To set the zero of a robot's shoulder joint, a fitter holds a precision level against a reference surface on the housing. The housing offers a milled pad of 118 x 90 mm with two M4 threads, 60 mm apart on its long centre line, for button-head screws 7.6 mm across. The joint's axis runs parallel to the pad's long side. We need the replaceable surface that goes on this pad and takes the scratches instead of the casting. It bears no load beyond the level and a hand, in a dusty welding hall. The quantity is 40 a year.

The accuracy is already in the milled pad, so the part only has to pass it on. A flat piece of rolled sheet does that, because its thickness is even and the screws draw it down on the pad. It is laser-cut from 2 mm aluminium 5052, which does not rust when paint is kept off the reference face.

At 110 x 76 mm it stays just inside the pad, so no edge overhangs and bends. The two 4.5 mm holes lie on the long centre line. The screw heads stand proud, but between them a clear strip 52 mm wide runs across the full 76 mm, and there the level bears, square to the joint's axis. Laid along the plate, it would not show the tilt about that axis. The corners are rounded to 5 mm for the hand. A worn plate is replaced with two screws.

CAD program (FreeCAD, mm):

```python
"""Zero plate. Datum for the level that sets the zero of axis 2."""

import FreeCAD as App
import Part
from FreeCAD import Vector


def row(pitch, count, x=0, y=0):
    return [(x + pitch * (k - (count - 1) / 2), y) for k in range(count)]


CLEAR = {3: 3.4, 4: 4.5, 5: 5.5, 6: 6.6, 8: 9, 10: 11, 12: 13.5, 16: 17.5, 20: 22}

size = (110, 76, 2)
m = 4
screws = row(60, 2)
radius = 5

plate = Part.makeBox(*size, Vector(-size[0] / 2, -size[1] / 2, 0))
plate = plate.makeFillet(radius, [e for e in plate.Edges if e.BoundBox.ZLength > size[2] / 2])
for x, y in screws:
    plate = plate.cut(Part.makeCylinder(CLEAR[m] / 2, size[2] + 2, Vector(x, y, -1)))

result = plate
Part.show(result)
```
